- Joins grippers to the turning output of a robot's wrist.
- Datum: tool face and turning axis. Angles run from the tool's dowel, at 0°.
- Tool side: ISO 9409-1-125-6-M10, with a 160 h8 outer rim, an 80 mm centring bore, six M10 threads on a 125 mm circle and a 10 mm dowel.
- Reducer side: output face 33 mm above the datum, 136 mm across, with six M12 threads on a 110 mm circle, in pairs 12.5° to each side of 60, 180 and 300°.
- The fixed reducer case begins 37 mm above the datum.
- This part shuts the reducer's grease room. An O-ring in the output face, 125 x 3 mm, seals on it. The six M12 screws lie inside that ring, so the face is also bedded in liquid gasket, which shuts their holes.
- Old grease collects at the middle of the output and must be drained through this part.
- A small marker block, 20 mm wide, screws to the side with one M5, 23 mm above the datum. It stands at 180°, in line with a block on the reducer case when the axis is at zero.
- Load: 300 kg hanging; 1960 N m of torque.
- Annual need: 150.

Everything here is round and needs true running, so the flange is turned from C45, then drilled and blackened.

It is 35 mm thick. A recess 2 mm deep centres it on the 136 mm output. Six M12 screws clamp it, and friction carries 6 × 70 kN × 0.15 × 0.055 m = 3.5 kN m, against 1960 N m. Their seats lie 13 mm below the tool face. The counterbores leave 5 mm of steel to the centring bore and about 4 mm to the nearest tool thread.

The 160 h8 rim is only 12 mm high. Above it the body drops to 156 mm, so less length needs the close tolerance.

A 40 mm sump under the output collects old grease. It leaves 12 mm of steel above the centring bore, and a plugged hole drains it from the edge. A flat on the opposite side seats the marker block, with an M5 thread.

The part in CadQuery (millimetres):

```python
"""Tool flange."""

import math
import cadquery as cq

FLANGE_Z = -230
LEAD = 0.8  # lead-in chamfer of seats
EDGE_BREAK = 0.4  # on the cut edges that a hand meets
PITCH = {4: 0.7, 5: 0.8, 6: 1, 8: 1.25, 10: 1.5, 12: 1.75, 16: 2}
CLEARANCE = {3: 3.4, 4: 4.5, 5: 5.5, 6: 6.6, 8: 9, 10: 11, 12: 13.5, 16: 17.5, 20: 24}
SINK = {4: 8, 5: 10, 6: 11, 8: 15, 10: 18, 12: 20, 16: 26}  # counterbores for ISO 4762 heads


def polar(r, angle, centre=(0, 0)):
    return (centre[0] + r * math.cos(math.radians(angle)), centre[1] + r * math.sin(math.radians(angle)))


def ring(count, r, first=0, centre=(0, 0)):
    return [polar(r, first + 360 * k / count, centre) for k in range(count)]


def groups(r, first, offsets):
    """Three groups of holes, as on the output of a cycloidal reducer."""
    return [polar(r, first + 120 * k + offset) for k in range(3) for offset in offsets]


J4_OUTPUT_R = 68
J4_OUTPUT_BOLTS = groups(55, 60, (-12.5, 12.5))
J4_OUTPUT_Z = -197
PLUG = (10, 1, 10)  # grease plugs: thread, pitch, depth
TOOL_FLANGE_R, TOOL_FLANGE_TOP = (78, 79.98), J4_OUTPUT_Z + 2  # body; rim, the 160 h8 that centres a tool to ISO 9409-1
J4_SUMP, J4_DRAIN = (40, 20), (73, 12, 24)  # in the tool flange, under the planets: diameter and floor, and its plug
TOOL_BOLTS, TOOL_DOWEL, TOOL_PILOT = ring(6, 62.5, 30), (62.5, 0), (80, 8)  # ISO 9409-1-125-6-M10


def tap(spots, d, depth, pitch):
    """A thread and its tap drill, which runs on by three pitches, along the workplane's normal."""
    core = spots.circle((d - pitch) / 2).extrude(depth + 3 * pitch)
    return core.union(spots.circle(d / 2).extrude(depth))


TOOL_FLANGE_T = TOOL_FLANGE_TOP - FLANGE_Z
TOOL_FLANGE_FLOOR = J4_OUTPUT_Z - FLANGE_Z
TOOL_RIM, ZERO_FLAT_R, ZERO_SCREW_Z = 12, 77, 23
TOOL_FLANGE = [
    (0, TOOL_PILOT[1]),
    (TOOL_PILOT[0] / 2, TOOL_PILOT[1]),
    (TOOL_PILOT[0] / 2, LEAD),
    (TOOL_PILOT[0] / 2 + LEAD, 0),
    (TOOL_FLANGE_R[1] - 1, 0),
    (TOOL_FLANGE_R[1], 1),
    (TOOL_FLANGE_R[1], TOOL_RIM - EDGE_BREAK),
    (TOOL_FLANGE_R[1] - EDGE_BREAK, TOOL_RIM),
    (TOOL_FLANGE_R[0], TOOL_RIM),
    (TOOL_FLANGE_R[0], TOOL_FLANGE_T - EDGE_BREAK),
    (TOOL_FLANGE_R[0] - EDGE_BREAK, TOOL_FLANGE_T),
    (J4_OUTPUT_R, TOOL_FLANGE_T),
    (J4_OUTPUT_R, TOOL_FLANGE_FLOOR),
    (J4_SUMP[0] / 2, TOOL_FLANGE_FLOOR),
    (J4_SUMP[0] / 2, J4_SUMP[1]),
    (0, J4_SUMP[1]),
]

flange = cq.Workplane("XZ").polyline(TOOL_FLANGE).close().revolve(360, (0, 0, 0), (0, 1, 0))

# flat for the zero block
flange = flange.cut(
    cq.Workplane("XY", origin=(-ZERO_FLAT_R, 0, TOOL_RIM))
    .box(10, 60, TOOL_FLANGE_T, centered=(False, True, False))
    .translate((-10, 0, 0))
)

# counterbores, with their edges broken
flange = flange.cut(cq.Workplane("XY").pushPoints(J4_OUTPUT_BOLTS).circle(SINK[12] / 2).extrude(13))
flange = flange.faces("<Z").edges(cq.selectors.RadiusNthSelector(0)).chamfer(EDGE_BREAK)

# reducer screws
flange = flange.cut(
    cq.Workplane("XY", origin=(0, 0, 13))
    .pushPoints(J4_OUTPUT_BOLTS)
    .circle(CLEARANCE[12] / 2)
    .extrude(TOOL_FLANGE_FLOOR - 13)
)

# tool screws
flange = flange.cut(tap(cq.Workplane("XY").pushPoints(TOOL_BOLTS), 10, 18, PITCH[10]))

# tool dowel: reamed 12 deep, drilled 2 deeper
dowel = cq.Workplane("XY").pushPoints([TOOL_DOWEL])
flange = flange.cut(dowel.circle(4.9).extrude(14)).cut(dowel.circle(5).extrude(12))

# zero block screw
flange = flange.cut(tap(cq.Workplane("YZ", origin=(-ZERO_FLAT_R, 0, ZERO_SCREW_Z)), 5, 10, PITCH[5]))

# J4 drain: a spot face and a plug's thread, with the hole running on to the grease room
drain = cq.Workplane("ZY", origin=J4_DRAIN)
flange = (
    flange.cut(drain.circle(16 / 2).extrude(-6))
    .cut(tap(drain, PLUG[0], PLUG[2], PLUG[1]))
    .cut(drain.circle(6 / 2).extrude(J4_DRAIN[0] - J4_SUMP[0] / 4))
)

result = flange
```
